Under a pod shelf runs a 90 mm gap between two beams; this piece closes it from below and carries two seating sensors. From the middle of its length and width, M6 screws pass up through it into the shelf at y ±52.5, x ±135, ±475 and ±745. M5 screws hold its ends to the frame at x ±1100, y ±40. The sensors' pedestals stand on it at x -335 and 275, each with M6 screws 30 mm either side along x, and a lead with an 11 x 8 mm plug must pass down through the middle of each. Cable mounts hang below on M4 screws at y 22, x -255, 50, 355, 700 and 1040. A hand can press a sensor with 250 N, and the sensor's height should then change by less than 0.5 mm. 600 a year.

All that is asked for is a stiff flat with holes, so I take 6063-T6 flat bar, 120 x 12 mm, sawn to 2240 mm, drilled, tapped and anodised. At 120 mm wide it laps 15 mm under each beam, which is what takes the shelf screws.

The strip hangs from those screws, 340 mm apart along each side at a sensor. A 250 N push, 140 mm from one pair and 200 mm from the other, bends it 0.16 mm.

The plug's diagonal is 13.6 mm, so the lead holes are 14 mm. Both mouths are countersunk to 20 mm, to leave no sharp edge against the lead.

The M4 threads are blind from below, 8 mm deep. Even the drill's point stops about 1.6 mm short of the top, so the upper face stays closed there.

The model, in OpenSCAD:

```openscad
// Floor strip.

$fn = 96;
eps = 0.01;

END_X = 1100;                     // middle of an end frame
FRAME_T = 40;
PITCH = 610;
PLATE_X = [-PITCH, 0, PITCH];
SEAT_X = [-PITCH / 2, PITCH / 2];
THREAD_PITCH = [[4, 0.7], [5, 0.8], [6, 1], [10, 1.5]];
CLEAR = [[4, 4.5], [5, 5.5], [6, 6.6]];
DRILL_POINT = 118;
TIE_L = 2 * END_X + FRAME_T;
STRIP_T = 12;
STRIP_SCREW_Y = 40;
LEAD_BORE = 14;
LEAD_MOUTH = 20;
STRIP_W = 120;                    // laps under both beams to take the plate screws
PLATE_SCREW_X = 135;
PLATE_SCREW_Y = 52.5;
PLATE_SCREWS = [for (x = [-PLATE_SCREW_X, PLATE_SCREW_X], y = [-PLATE_SCREW_Y, PLATE_SCREW_Y]) [x, y]];
SHELF_SCREWS = [for (plate = PLATE_X, p = PLATE_SCREWS) [plate + p[0], p[1]]];
STRIP_SCREWS = [for (x = [-END_X, END_X], y = [-STRIP_SCREW_Y, STRIP_SCREW_Y]) [x, y]];
SENSOR_X = [for (seat = SEAT_X) seat - 30];   // beside the hold-down recess in the middle of the pod's base
PEDESTAL_SCREWS = [[-30, 0], [30, 0]];
MOUNT_LUG = 10;
MOUNT_TAP = 8;
LEAD_Y = 22;
LEAD_MOUNTS = [-265, 40, 345, 690, 1030];   // the first and the third take the pull off the sensors' plugs
MOUNT_SCREWS = [for (x = LEAD_MOUNTS) [x + MOUNT_LUG, LEAD_Y]];

function drill_depth(size, tap_depth) = tap_depth + 2 * lookup(size, THREAD_PITCH);

// The room of a tapped or reamed hole under z = 0, with the drilled hole of radius core and the drill's point.
module blind_hole(size, depth, core, deep) {
    rotate_extrude()
        polygon([[0, eps], [0, -deep - core * tan(90 - DRILL_POINT / 2)], [core, -deep], [core, -depth],
                 [size / 2, -depth], [size / 2, eps]]);
}

module blind_thread(size, depth) {
    blind_hole(size, depth, (size - lookup(size, THREAD_PITCH)) / 2, drill_depth(size, depth));
}

module clear_hole(size) {
    translate([0, 0, -eps])
        cylinder(h = STRIP_T + 2 * eps, d = lookup(size, CLEAR));
}

// The sensor lead's bore, countersunk at 90 degrees on both faces.
module lead_hole() {
    bore = LEAD_BORE / 2;
    mouth = LEAD_MOUTH / 2;
    sink = mouth - bore;
    rotate_extrude()
        polygon([[0, -eps], [mouth + eps, -eps], [bore, sink], [bore, STRIP_T - sink],
                 [mouth + eps, STRIP_T + eps], [0, STRIP_T + eps]]);
}

module strip() {
    difference() {
        translate([-TIE_L / 2, -STRIP_W / 2, 0])
            cube([TIE_L, STRIP_W, STRIP_T]);
        for (p = SHELF_SCREWS)
            translate(p) clear_hole(6);
        for (p = STRIP_SCREWS)
            translate(p) clear_hole(5);
        for (x = SENSOR_X)
            translate([x, 0, 0]) {
                lead_hole();   // no sharp edge at the lead
                for (p = PEDESTAL_SCREWS)
                    translate(p) clear_hole(6);
            }
        for (p = MOUNT_SCREWS)
            translate(p) rotate([180, 0, 0]) blind_thread(4, MOUNT_TAP);
    }
}

strip();
```
